Sheet-metal boxes hang on both end walls of a vehicle, and each is held at its two sides. Design the piece that joins a box's side to the wall.

- The wall is 2 mm steel with two 6.6 mm holes, one 60 mm above the other. Screws come through them from inside the vehicle.
- The box's side is 2 mm steel, square to the wall, with its inner face 13 mm from the line of the holes. It can be welded.
- Nobody can reach into the closed box to hold a nut.
- A box with its fittings weighs up to 12 kg, centred 90 mm out from the wall. Allow for shocks of 3 g, shared by two of these pieces.
- Boxes come off for service, so the joint must survive repeated use.
- 400 a year.

Since no nut can be held, the thread has to be in the piece itself. The 2 mm sheet is too thin for it, so I weld a 6 mm S235 plate to the box's side and tap it M6 twice, 60 mm apart. Six millimetres give six turns of thread.

The load is small. The box pulls with 12 x 9.81 x 3 x 0.09 = 32 N m, or 16 N m a side. The upper screw works 75 mm above the plate's lower edge and so takes about 210 N. At 13 mm from the weld that bends the plate by 2.8 N m, around 15 MPa over 30 mm of its height.

The plate is 90 mm high, which leaves 15 mm beyond each thread, and 23 mm wide: 13 mm to the box's side and 10 mm past the holes. It is laser-cut, then drilled and tapped in a jig after welding, so that heat can't shift the threads.

The model, in CadQuery:

```python
"""Mount tab. The origin lies on the wall's outer face, midway between the holes; x runs toward the box's side, y up, z out from the wall."""

import cadquery as cq

SKIN_T = 2
MOUNT_X = 190
MOUNT_Z = (122, 182)
MOUNT_T = 6
CONSOLE_W = 410

tab = (
    cq.Workplane("XY", origin=(-10, -45, 0))
    .box(CONSOLE_W / 2 - SKIN_T - MOUNT_X + 10, 90, MOUNT_T, centered=False)
    .faces(">Z")
    .workplane(origin=(0, 0, MOUNT_T))
    .pushPoints([(0, z - sum(MOUNT_Z) / 2) for z in MOUNT_Z])
    .hole(6)
)

result = tab
```
